A rack holds 25 vials in tempering water that must not touch them. Design its upper half; a lower half closes it, watertight, 12.5 mm up, with a welding tongue round its edge, 1.3 mm wide and 0.9 mm high, and a 4.3 mm stud under each vial; welding melts 0.15 mm off each side of both.

Datum: the axis and floor of the round dish it stands in; angles from the rack's centreline.

- Vials: 11.6 mm wide, 32 mm tall, bases 7 mm up, at radii 72 to 130 mm in 14.5 mm steps, at 0°, ±18° and ±36°. Gripper jaws come down to 30.5 mm.
- Dish: 4 mm dividers at ±45°, 10 mm high; hooks there reach out to radius 59.9 mm, underside at 15 mm; a rim slot at 0°, radius 145.2 mm, 3.4 × 13 mm, its outer edge's underside at 5.3 mm, rising outward at 20°; beyond that edge a lip, radius 149 to 149.6 mm, top at 10.2 mm.
- Water: 5 to 60 °C, 0.3 bar, two 7 mm bore hoses on the outer side.

One finger must release the rack with 12 N at most. It is washed warm. Our mould slides run only square to each other. 12,000 a year.

Polypropylene stands warm water, welds well and bends without cracking, so pockets, hose barbs and latch can be one moulding.

The pockets taper from 12.4 to about 12.0 mm, which guides an 11.6 mm vial upright. Their walls are about 1.4 mm thick, to pass heat. The top face is at 30 mm, just under the jaws.

Water presses the halves apart with 0.03 N/mm² × 11,800 mm² = 350 N. A socket under each pocket is welded to the floor's stud, so a stud takes at most about 14 N on average.

The barbs sit at ±26° but point along the rack's sides, at ±45°. That sets them square to each other, as the slides must be. Their 8.4 mm crests stretch the hose by 20%.

A rack filled lying flat would keep air: the barbs' bores end 7.6 mm below the water space's ceiling, and the channels outside the ±36° rows open only at the bottom, which would leave ten vials with air on one side. A higher opening has no room, as the pockets' walls are about 15 mm across and stand 14.5 mm apart. So the rack is filled with both hoses on, before it goes into the dish, held with its inner edge down and turned 26° from upright, which makes the outlet barb the highest point. Air from the outermost channels then leaves through the 1.6 mm gap under the pockets. This belongs in the operating instructions, for every time a hose has been off. Squarely upright, both barbs would lie about 13 mm below the outer wall's crown and leave air there.

A flange goes under the dish's hooks. Opposite, a sprung tab catches 1 mm under the rim. Its arch thins from 2 mm at the root and its upright is 1.05 mm thick, which spreads the bending. Full release is estimated at 9 N, to be tested.

CAD program (FreeCAD, mm):

```python
"""Rack top, upright on the dish's axis; the dish's floor is at z = 47."""

import FreeCAD as App
import Part
from FreeCAD import Vector
from math import cos, radians, sin, sqrt, tan

X, Z = Vector(1, 0, 0), Vector(0, 0, 1)
SHUT_OFF, INSIDE_R = 3, 1  # draft where a tool's halves shut on each other; radius between moulded walls


def polar(r, *angles):
    return [Vector(r * cos(radians(a)), r * sin(radians(a)), 0) for a in angles]


FLOOR = 47
RIM = 55
SLOT_R = 145.2
SLOT_W = 3.4
ROWS = 20
HOOK_Z = 62
RACK_R = (60.5, 138.5)
RACK_TOP = 77
WELD = 59.5
SKIN = 1.4
RACK_GAP = 2.6
POCKET_D, MOUTH_D, POCKET_LOW = 12.4, 16.2, 54  # takes the 12 x 32 vial
CUP_LOW, RACK_FEET, RACK_BASE = POCKET_LOW - 1 - SKIN, 1, 2
POCKET_R = [72 + 14.5 * i for i in range(5)]
ROW_ANGLES = [360 / ROWS * i for i in range(-2, 3)]
POCKETS = [p for r in POCKET_R for p in polar(r, *ROW_ANGLES)]
BARB_ANGLE, BARB_Z, BARB_L, BARB_BORE = 26, 66, 15, 4.2  # for hose of 7 bore; the rack is filled on edge, turned by BARB_ANGLE to bring the outlet uppermost
BARB_WAY = 45  # along the rack's sides instead of radial, as a mould's slides run square to each other
BARBS = [(polar(RACK_R[1], side * BARB_ANGLE)[0] + Z * BARB_Z, side * BARB_WAY) for side in (-1, 1)]
TONGUE = (-0.7, 0.3)
STUD_D = 4
WELD_DEPTH = 0.9
FLASH_TRAP = 0.3
TAB_ROOT, TAB_TOP, TAB_W, TAB_KNEE, TAB_FOOT = RACK_R[1] + 1.8, 64, 13, 144.3, 57.2
ROOT_T, TAB_T = 2, 1.05  # the tab's arch thins from its root, so that it strains evenly
THUMB, THUMB_GAP = (149.9, 59.4), 1.1
SLOT_OUT = SLOT_R + SLOT_W / 2
TAB_OUT, CATCH_Z, CATCH, CATCH_W, CATCH_RAKE = SLOT_OUT - 0.25, RIM - 3.2, 1.25, 7, 20  # catch and rim are raked, so that a pull draws them together


def outline(points):
    """A face in the XZ plane through (x, z) points; a third number rounds the corner."""
    corners = [Vector(p[0], 0, p[1]) for p in points]
    ends, arcs = [], []
    for i, p in enumerate(corners):
        if len(points[i]) == 2:
            ends.append((p, p))
            arcs.append(None)
            continue
        r = points[i][2]
        u = (corners[i - 1] - p).normalize()
        v = (corners[(i + 1) % len(corners)] - p).normalize()
        half = u.getAngle(v) / 2
        middle = (u + v).normalize()
        ends.append((p + u * (r / tan(half)), p + v * (r / tan(half))))
        arcs.append(Part.Arc(ends[i][0], p + middle * (r / sin(half) - r), ends[i][1]))
    edges = []
    for i, arc in enumerate(arcs):
        edges.append(Part.LineSegment(ends[i - 1][1], ends[i][0]).toShape())
        if arc:
            edges.append(arc.toShape())
    return Part.Face(Part.Wire(edges))


def across(profile, width):
    """Extrudes an XZ face to width, half to either side."""
    return profile.translated(Vector(0, -width / 2, 0)).extrude(Vector(0, width, 0))


def block(x0, x1, width, start, end, draft=0):
    """A block from start to end on z, centred on y; the sides lean in by draft."""
    lean = abs(end - start) * tan(radians(draft))
    (z0, a), (z1, b) = sorted([(start, 0), (end, lean)])
    w = width / 2
    wedge = Part.makeWedge(x0 + a, z0, -w + a, -w + b, x0 + b, x1 - a, z1, w - a, w - b, x1 - b)
    return wedge.rotated(Vector(0, 0, 0), X, 90)


def spun(profile):
    """Revolves (radius, z) points about z."""
    return outline(profile).revolve(Vector(0, 0, 0), Z, 360)


def placed(shape, spot, angle):
    return shape.transformed(App.Placement(spot, App.Rotation(Z, angle)).toMatrix())


def rake(run):
    return run * tan(radians(CATCH_RAKE))


def plan(inset, z, inner=0, lean=0):
    """A rack's plan, about +x."""
    r = max(1.5 - inset, 0.6) - lean
    gap = RACK_GAP + inset + lean
    outside, inside = RACK_R[1] - inset - lean, RACK_R[0] + inset + inner + lean
    along, off = Vector(1, 1, 0).normalize(), Vector(1, -1, 0).normalize()
    corners = []
    for reach, way in ((outside - r, 1), (inside + r, -1)):
        centre = along * sqrt(reach ** 2 - (gap + r) ** 2) + off * (gap + r)
        out = centre * (way / reach)
        centre = centre + Z * z
        corners.append((centre - off * r, centre + (out - off).normalize() * r, centre + out * r))
    (w0, m0, c0), (w1, m1, c1) = corners

    def flip(p):
        return Vector(p.x, -p.y, p.z)

    curves = [
        Part.Arc(flip(c0), Vector(outside, 0, z), c0),
        Part.Arc(c0, m0, w0),
        Part.LineSegment(w0, w1),
        Part.Arc(w1, m1, c1),
        Part.Arc(c1, Vector(inside, 0, z), flip(c1)),
        Part.Arc(flip(c1), flip(m1), flip(w1)),
        Part.LineSegment(flip(w1), flip(w0)),
        Part.Arc(flip(w0), flip(m0), flip(c0)),
    ]
    return Part.Wire([c.toShape() for c in curves])


def quadrant(inset, start, end, inner=0, draft=0):
    """A rack's plan from start up to end; the sides lean in by draft."""
    if draft:
        lean = (end - start) * tan(radians(draft))
        return Part.makeLoft([plan(inset, start, inner), plan(inset, end, inner, lean)], True, True)
    return Part.Face(plan(inset, start, inner)).extrude(Z * (end - start))


def seam(start, end):
    """The tongue that the floor is welded by."""
    return quadrant(TONGUE[0], start, end).cut(quadrant(TONGUE[1], start, end))


TAB_TIP, TAB_LEG, TAB_NOSE = CATCH_Z - 2.6, TAB_OUT - 1.5, TAB_OUT - 0.3


def catch_window(low):
    # the catch is cored through a window in the ledge over it
    window = block(TAB_OUT - 0.1, TAB_OUT + CATCH + 0.1, CATCH_W + 0.2, CATCH_Z - 0.1, TAB_TOP, -SHUT_OFF)
    return window.common(block(TAB_OUT - 0.1, THUMB[0], 2 * TAB_W, low, TAB_TOP, -0.5))


def tab_side():
    """Arch and upright are the spring; a fingertip presses the ledge down and in, and the dish's lip stops it from bending too far."""
    wall, upright, foot = RACK_R[1] - 0.8, TAB_KNEE - TAB_T, TAB_KNEE + 0.06
    return outline([
        (wall, WELD), (TAB_ROOT, WELD), (TAB_ROOT + 0.1, TAB_TOP - ROOT_T, INSIDE_R), (upright, TAB_TOP - TAB_T, INSIDE_R),
        (foot - TAB_T, TAB_FOOT - 0.9), (TAB_LEG, TAB_FOOT - 1.2),
        (TAB_LEG + 0.1, TAB_TIP), (TAB_NOSE, TAB_TIP), (TAB_OUT - 0.1, TAB_TIP + 0.8), (TAB_OUT, 57.5),
        (THUMB[0], THUMB[1] - 0.5), (THUMB[0], THUMB[1] + 0.5),
        (foot + THUMB_GAP + 0.06, 60.9), (foot + THUMB_GAP, TAB_FOOT, 0.5), (foot, TAB_FOOT, 0.5),
        (TAB_KNEE, TAB_TOP, 1.2), (wall, TAB_TOP),
    ])


r, mouth, deep, floor = POCKET_D / 2, MOUTH_D / 2, RACK_TOP - 5, FLOOR + RACK_FEET + RACK_BASE

cup = spun([(0, CUP_LOW), (r + 1.15, CUP_LOW), (r + SKIN, deep - 0.5), (mouth + 1, RACK_TOP - 1), (0, RACK_TOP - 1)])
# socket for the floor's stud
socket = Part.makeCylinder(STUD_D / 2 + 1.2, CUP_LOW - floor, Z * floor)
socket = socket.cut(Part.makeCylinder(STUD_D / 2, CUP_LOW - floor, Z * floor))
cup = cup.fuse(socket).removeSplitter()

pocket = spun([(0, POCKET_LOW - 1), (r - 0.18, POCKET_LOW - 1), (r, deep), (mouth, RACK_TOP), (0, RACK_TOP)])
pocket = pocket.cut([
    Part.makeBox(2 * r, 1, 1, Vector(-r, -0.5, POCKET_LOW - 1)),
    Part.makeBox(1, 2 * r, 1, Vector(-0.5, -r, POCKET_LOW - 1)),
])

room = quadrant(SKIN - 0.3, WELD, RACK_TOP - SKIN, draft=1)
room = room.fuse(quadrant(-1, FLOOR, WELD)).removeSplitter()
room = room.cut([cup.translated(p) for p in POCKETS])
ties = [(polar(POCKET_R[-1], a)[0], a) for a in ROW_ANGLES]
ties += [(polar(POCKET_R[0], ROW_ANGLES[end])[0], a) for end, a in ((0, -135), (-1, 135))]
# where a cup touches the wall
tie = block(0, 9, 8.6, RACK_TOP, WELD, 0.6)
room = room.cut([placed(tie, p, a) for p, a in ties]).removeSplitter()

tab = across(tab_side(), 2 * TAB_W)
lower, upper = [block(130, 151, TAB_W, WELD, z, SHUT_OFF) for z in (TAB_TIP, TAB_TOP)]
tab = tab.common(lower.fuse(upper))
tab = tab.cut(catch_window(CATCH_Z))
tip = TAB_OUT + CATCH
catch = across(outline([(TAB_NOSE, TAB_TIP), (tip, CATCH_Z - 0.1), (tip, CATCH_Z + rake(CATCH)), (TAB_OUT - 0.3, CATCH_Z - rake(0.3))]), CATCH_W)
tab = tab.fuse(catch).removeSplitter()

crests = [(-9, 3.7), (-9, 4.2), (-4.5, 3.7), (-4.5, 4.2), (0, 3.4), (0, 0)]
barb = outline([(BARB_L + x, y) for x, y in [(-BARB_L - 2, 0), (-BARB_L - 2, 3.7), *crests]])
barb = barb.revolve(Vector(0, 0, 0), X, 360)
bore_l = BARB_L + 2.5
barb_bore = Part.makeCone(BARB_BORE / 2 - bore_l * tan(radians(0.5)), BARB_BORE / 2, bore_l, Vector(-2.5, 0, 0), X)

low = WELD - BARB_Z
saddle = Part.Face(Part.makePolygon([
    Vector(-2, -3.9, low), Vector(-2, 3.9, low), Vector(-2, 3.75, 0), Vector(-2, -3.75, 0), Vector(-2, -3.9, low),
])).extrude(X * 7)
disc_r = TAB_ROOT + 0.1
disc = Part.makeCone(disc_r, disc_r + (BARB_Z - WELD) * tan(radians(SHUT_OFF)), BARB_Z - WELD, Z * WELD)
saddles = [placed(saddle, p, a).common(disc) for p, a in BARBS]

top = quadrant(-0.3, WELD, RACK_TOP, draft=1)
top = top.fuse(quadrant(-1.8, WELD, HOOK_Z - 0.5, inner=-0.8)).removeSplitter()
top = top.fuse(quadrant(0, FLOOR + 1, WELD)).removeSplitter()
top = top.fuse([tab, *saddles]).removeSplitter()
top = top.fuse([placed(barb, p, a) for p, a in BARBS]).removeSplitter()
top = top.cut([placed(barb_bore, p, a) for p, a in BARBS])
top = top.cut(room)
top = top.cut([pocket.translated(p) for p in POCKETS])
top = top.cut(seam(WELD, WELD + WELD_DEPTH + FLASH_TRAP))

result = top.removeSplitter()
Part.show(result)
```
